- This piece closes the front of a towel shelf and joins its two side arms; towels rest on it.
- Datum: the wall. The arms are level, with axes 600 mm apart.
- Each arm is 16 mm in diameter and ends in a shoulder 201 mm from the wall. A dowel, 13.2 mm in diameter and 9 mm long, projects beyond the shoulder.
- The outside must run on flush from the arms.
- The last shelf rod is at 183 mm and the rods are 60 mm apart; the front bar continues that spacing, with its axis at 243 mm.
- Nothing may reach beyond 280 mm.
- Load: 25 N spread along the front.
- Steam and household cleaners; bright chrome look.
- 20,000 a year.

A flush run from 16 mm arms fixes the outside, and a light load allows a thin wall. I use 16 × 1.5 mm brass tube, C260. Over a 600 mm span the 25 N sags it by about 0.35 mm even with free ends.

The legs are 42 mm long from the bar's axis. A 28 mm bend radius leaves 14 mm straight, enough for a 10 mm deep seat. The outer side of the bend stretches 8/28 = 29%, so the tube is annealed and bent over a mandrel.

Bending scatters the leg positions, and a seat bored off centre would thin one side. The legs are therefore bent long, then trimmed and bored one at a time while held by the outside. The seat is 13.3 mm, which leaves 1.35 mm of wall and a 0.05 mm brazing gap round the dowel.

The part in OpenSCAD (millimetres):

```openscad
// Front bow. The origin is on the bar's axis, midway between the arms; the wall is at y = 243.

$fn = 96;

CENTRES = 600;
BEND_R = 28;
FRAME_D = 16;
BOW_WALL = 1.5;
BOW_LEG = 42;
// bored after bending, one leg at a time, held by its outside
BOW_SEAT_D = 13.3;
BOW_SEAT_DEPTH = 10;

eps = 0.01;

// A solid U, its straights running eps into the bends.
module u_rod(diameter, leg) {
    half = CENTRES / 2;

    translate([-half + BEND_R - eps, 0, 0])
        rotate([0, 90, 0])
            cylinder(d = diameter, h = CENTRES - 2 * BEND_R + 2 * eps);

    for (side = [0, 1])
        mirror([side, 0, 0]) {
            translate([half - BEND_R, BEND_R, 0])
                rotate([0, 0, -90])
                    rotate_extrude(angle = 90)
                        translate([BEND_R, 0])
                            circle(d = diameter);
            translate([half, BEND_R - eps, 0])
                rotate([-90, 0, 0])
                    cylinder(d = diameter, h = leg - BEND_R + eps);
        }
}

// A U as wide as the mounting centres, its long run on the x axis and its legs toward +y.
module u_tube(diameter, wall, leg) {
    difference() {
        u_rod(diameter, leg);
        u_rod(diameter - 2 * wall, leg + eps);
    }
}

// seats for the dowels
module seats() {
    for (x = [-CENTRES / 2, CENTRES / 2])
        translate([x, BOW_LEG - BOW_SEAT_DEPTH, 0])
            rotate([-90, 0, 0])
                cylinder(d = BOW_SEAT_D, h = BOW_SEAT_DEPTH + eps);
}

module bow() {
    difference() {
        u_tube(FRAME_D, BOW_WALL, BOW_LEG);
        seats();
    }
}

bow();
```
